The vertical ram of a panel loader is a steel tube, 180 mm square with a 6 mm wall and 12 mm outer corner radii. We need its upper end closed.

- During assembly a crane lifts the ram with its carriage from this point: 450 kg, on a standard M16 lifting eye on the tube's centre line.
- The part is welded to the tube's end, and the hot air inside must get out.
- It must not stand out past the tube's sides.
- Indoors, painted with the ram.
- 60 a year.

Closing a tube needs only thin sheet; the lifting eye sets the thickness here. I use a laser-cut S235 plate of 20 mm, which gives an M16 thread 1.25 diameters of length without a welded nut.

The load is 450 x 9.81 = 4.4 kN. Taken as a simple beam across the 168 mm opening, the plate sees 4,400 x 168/4 = 185 N·m. With the hole deducted, its section modulus is 152 x 20²/6 = 10,100 mm³, so the stress is about 18 MPa. That leaves a wide margin for a jerk of the crane.

The outline repeats the tube's, 180 mm square with 12 mm corners, so nothing stands out. The thread goes right through the middle and lets the air out while the plate is welded on. One hole does both jobs.

CAD program (OpenSCAD, mm):

```openscad
// Ram cap.

$fn = 96;

RAM = 180;
RAM_T = 6;
RAM_CAP_T = 20;
RAM_EYE_HOLE = 16;  // vents the tube and takes a lifting eye of 700 kg
eps = 0.01;

module slab(length, width, radius, thickness) {
    linear_extrude(thickness)
        offset(r = radius)
            square([length - 2 * radius, width - 2 * radius], center = true);
}

module ram_cap() {
    difference() {
        slab(RAM, RAM, 2 * RAM_T, RAM_CAP_T);
        translate([0, 0, -eps])
            cylinder(d = RAM_EYE_HOLE, h = RAM_CAP_T + 2 * eps);
    }
}

ram_cap();
```
